Hose water must be kept out of a transformer's wiring compartment by a seal between its hinged door and the flange round the case's mouth, outdoors and with air inside estimated at up to 80 °C. The flange measures 686 x 471 outside, with a flat land 11 wide on top and at the right, 6 below and 4 on the hinge side, where the closing door drags the seal some 5 mm over a rounded edge. The seal is fixed in the door's recess, 692 x 475, and the shut door stands 4 from the flange, held by six clamps of about 300 N each. One is needed per unit, 300 a year.

Six clamps give 1800 N for a seal 2 × (686 + 471) = 2314 long, or 0.8 N per mm. Solid rubber would hardly yield to that, so the gasket is soft closed-cell silicone sponge, which also stands the warmth and the weather.

It is 6 thick and squeezed to 4, a third of its height. That leaves some squeeze where the door bows between its clamps.

The frame is cut in one piece on a steel-rule die. Strips would need joints at the corners, and each could leak. Its outside matches the flange, 686 x 471, and fits the door's recess with play. At 20 wide it covers even the widest land and runs past it inward, so the narrow land on the hinge side stays covered when the door drags the sponge across it. An adhesive back holds it in the door.

CAD program (CadQuery, mm):

```python
"""Gasket."""

import cadquery as cq

CASE_W = 660
CASE_H = 450
FLANGE, SILL = 13, 8  # gasket flange, turned out round the mouth, and its narrower part below
GASKET_T = 6
GASKET_W = 20
GASKET_R = 4
MOUTH_W, MOUTH_H = CASE_W + 2 * FLANGE, CASE_H + FLANGE + SILL

opening = (
    cq.Workplane("XY")
    .rect(MOUTH_W - 2 * GASKET_W, MOUTH_H - 2 * GASKET_W)
    .extrude(GASKET_T)
    .edges("|Z")
    .fillet(GASKET_R)
)
gasket = (
    cq.Workplane("XY")
    .rect(MOUTH_W, MOUTH_H)
    .extrude(GASKET_T)
    .edges("|Z")
    .fillet(GASKET_R)
    .cut(opening)
)

result = gasket
```
